When power fails, springs press this disc between two steel plates with 227 N, and it must hold a motor shaft against 2.5 N m. Take the front plate's rubbing face as datum: that plate is 2.5 mm thick with a 36 mm bore, and the rear plate's face lies 3 mm behind the datum when the brake is closed, 3.12 mm when open. The disc slides on a steel hub with twelve teeth, 22.5 mm at the roots and 26 mm at the tips, each tooth 3.8 mm wide at its root and 2.4 mm at its tip. The hub reaches from 7.9 mm ahead of the datum to 2.1 mm behind it, the last 0.8 mm coned. Fixed pillars stand from 23.55 mm radius outward. Speed is up to 8,000 rpm with the brake open, backlash must be small, and 10,000 are needed a year.

The disc is lining and carrier in one: bakelite in a brake-lining grade, with friction of about 0.4 on steel. It is pressed in a hot mould. Both faces are then turned, since its 3 mm thickness sets the air gap, and the spline is broached.

Rubbing faces run from 39 to 46 mm diameter, as far out as the pillars allow with 0.55 mm to spare. Two faces at 21.25 mm mean radius hold 227 x 2 x 0.02125 x 0.4 = 3.9 N m. Inside them the disc is relieved 0.3 mm, so contact stays at that radius.

Three millimetres is short for a spline in this material, so a 33 mm boss reaches 4.5 mm forward through the front plate's bore. At the rear a recess, 30 mm wide and 1.8 mm deep, clears the hub's coned end. All of the disc's teeth thus bear on full hub teeth. Play is 0.08 mm, or 0.4 degrees.

CAD program (CadQuery, mm):

```python
"""Friction disc."""

import math
import cadquery as cq

DRAFT = 2
LEAD_IN = 0.5
DISC_D, DISC_T, DISC_FACE_D, DISC_RELIEF = 46, 3, 39, 0.3
DISC_BOSS_D, DISC_BOSS_L, DISC_RECESS_D, DISC_RECESS = 33, 4.5, 30, 1.8  # the whole spline of the disc lies on the hub
TEETH, SPLINE_ROOT_D, SPLINE_TIP_D, SPLINE_ROOT_W, SPLINE_TIP_W = 12, 22.5, 26, 3.8, 2.4
SPLINE_PLAY = 0.08
SPLINE_CLEAR = 0.2


def polar(radius, angle):
    return radius * math.cos(math.radians(angle)), radius * math.sin(math.radians(angle))


def beside(angle, radius, offset):
    """The point that lies offset to the left of the ray at that angle."""
    (x, y), (u, v) = polar(radius, angle), polar(offset, angle + 90)
    return x + u, y + v


def drafted(height, angle=DRAFT):
    return height * math.tan(math.radians(angle))


def half_section(*points):
    """The sketch that a round piece is revolved from, through (diameter, z) points."""
    return cq.Workplane("XZ").polyline([(d / 2, z) for d, z in points]).close()


def spline_corners(play=0, clear=0):
    """The corners of the hub's spline; play widens each tooth, and clear moves roots and tips outward along the flanks."""
    root, tip = math.sqrt(SPLINE_ROOT_D**2 - SPLINE_ROOT_W**2) / 2, math.sqrt(SPLINE_TIP_D**2 - SPLINE_TIP_W**2) / 2
    narrowing = clear * (SPLINE_ROOT_W - SPLINE_TIP_W) / (tip - root)
    flank = [(x + clear, (width + play - narrowing) / 2) for x, width in ((root, SPLINE_ROOT_W), (tip, SPLINE_TIP_W))]
    tooth = [(x, -y) for x, y in flank] + flank[::-1]
    return [beside(360 / TEETH * i, x, y) for i in range(TEETH) for x, y in tooth]


DISC_CORE_D = SPLINE_ROOT_D - LEAD_IN  # the moulded hole that the broach opens


def disc_body(stock=0):
    """The friction disc as moulded; stock lies on its two rubbing faces, the front one at z = 0."""
    front, back, face_d = -stock, DISC_T + stock, DISC_FACE_D + stock / DISC_RELIEF
    mouth_d, floor = SPLINE_TIP_D + 2 * LEAD_IN, DISC_T - DISC_RECESS
    return half_section(
        (DISC_CORE_D, LEAD_IN - DISC_BOSS_L),
        (mouth_d, -DISC_BOSS_L),
        (DISC_BOSS_D - 2 * drafted(DISC_BOSS_L), -DISC_BOSS_L),
        (DISC_BOSS_D, -LEAD_IN),
        (DISC_BOSS_D + 3 * LEAD_IN, DISC_RELIEF),
        (DISC_FACE_D - 1, DISC_RELIEF),
        (face_d, front),
        (DISC_D - 2 * drafted(front), front),
        (DISC_D - 2 * drafted(back), back),
        (face_d, back),
        (DISC_FACE_D - 1, DISC_T - DISC_RELIEF),
        (DISC_BOSS_D, DISC_T - DISC_RELIEF),
        (DISC_RECESS_D, floor),
        (DISC_CORE_D - 2 * drafted(DISC_BOSS_L), floor),
    ).revolve(360, (0, 0, 0), (0, 1, 0))


blank = disc_body()
spline = (
    cq.Workplane("XY")
    .polyline(spline_corners(SPLINE_PLAY, SPLINE_CLEAR))
    .close()
    .extrude(DISC_BOSS_L, both=True)
)

result = blank.cut(spline)
```
